A vertical spindle with two balance weights drives a bench shaker's tray at up to 2,500 rpm. This part holds its two 6202 bearings (15 × 35 × 11 mm), which are kept 9.5 mm apart by a tube between their inner rings.

It hangs under a flat steel plate, whose underside is the datum. The plate has four countersunk M5 screws on 22.5 mm radius, at 45° to the axes, that reach 10 mm below it. Its 30 mm centre hole leaves the upper bearing's outer ring covered. A 20 mm tube on the spindle leaves downward. A turning weight starts 41 mm below the plate, and the motor's side comes within 36.7 mm of the axis.

The load turns with the spindle: at worst 1,040 N on the upper bearing and 800 N the opposite way on the lower. It works at 4 to 40 °C; 600 a year.

Because the load turns with the spindle, it travels round the outer rings, and a loose ring would creep in its seat. The bore is therefore held to N7, 34.967 to 34.992 mm. It is drawn at 34.99 mm, 0.01 mm tight on a full-size ring. I make the part of steel, which expands like the bearings, so the fit stays the same from cold room to laboratory.

Both bearings share one straight bore, finished in one chucking so that they line up. It is 2 × 11 + 9.5 = 31.5 mm deep. The stack ends flush with the top, where the plate shuts it in. At the bottom a lip 3 mm thick reaches 2 mm under the lower outer ring and leaves a 31 mm opening for the 20 mm tube. The total height of 34.5 mm stays 6.5 mm above the weight.

At 55 mm outside, the wall keeps 2.5 mm of metal on either side of the M5 threads. They are 12 mm deep for 10 mm of screw. It is turned from free-cutting bright bar and blackened.

The part in build123d (millimetres):

```python
"""Spindle housing, upright as fitted: z = 0 is its lower end, and the plate's underside lies at z = 34.5."""

from math import cos, radians, sin
from build123d import *

DOWN = (Align.CENTER, Align.CENTER, Align.MAX)
PITCH = {3: 0.5, 4: 0.7, 5: 0.8, 6: 1, 10: 1.5}
EDGE = 0.5  # chamfer on the outer rims and the bore's mouth


def ring(r, count, start=0):
    return [(r * cos(a := radians(start + 360 * k / count)), r * sin(a)) for k in range(count)]


STEEL_FIT = 0.01
MAIN = (15, 35, 11)
LEDGE = 2  # shoulder behind an outer ring
DISTANCE_H = 9.5
BARREL_D, BARREL_SEAT, BARREL_SCREWS, BARREL_TAP = 55, 2 * MAIN[2] + DISTANCE_H, ring(22.5, 4, 45), 12  # spindle housing
BARREL_H = BARREL_SEAT + 3


def blind(spots, face, thread, depth):
    """Tapped holes under a face, drilled three pitches deeper than the thread."""
    with Locations(face), Locations(*spots):
        core, deep = (thread - PITCH[thread]) / 2, depth + 3 * PITCH[thread]
        Cylinder(thread / 2, depth, align=DOWN, mode=Mode.SUBTRACT)
        Cylinder(core, deep, align=DOWN, mode=Mode.SUBTRACT)


def turned(profile, plane=Plane.XZ, mode=Mode.ADD):
    """Revolves (radius, height) points about the upright axis of a plane."""
    with BuildSketch(plane) as section:
        Polygon(*profile, align=None)
    revolve(section.sketch, Axis(plane.origin, plane.y_dir), mode=mode)


def rod_profile(d, h):
    return [(d / 2 - EDGE, 0), (d / 2, EDGE), (d / 2, h - EDGE), (d / 2 - EDGE, h)]


BARREL_BORE = MAIN[1] - STEEL_FIT

r, floor = BARREL_BORE / 2, BARREL_H - BARREL_SEAT
with BuildPart() as barrel:
    turned([*rod_profile(BARREL_D, BARREL_H), (r + EDGE, BARREL_H), (r, BARREL_H - EDGE), (r, floor), (MAIN[1] / 2 - LEDGE, floor), (MAIN[1] / 2 - LEDGE, 0)])
    blind(BARREL_SCREWS, Plane.XY.offset(BARREL_H), 5, BARREL_TAP)

result = barrel.part
```
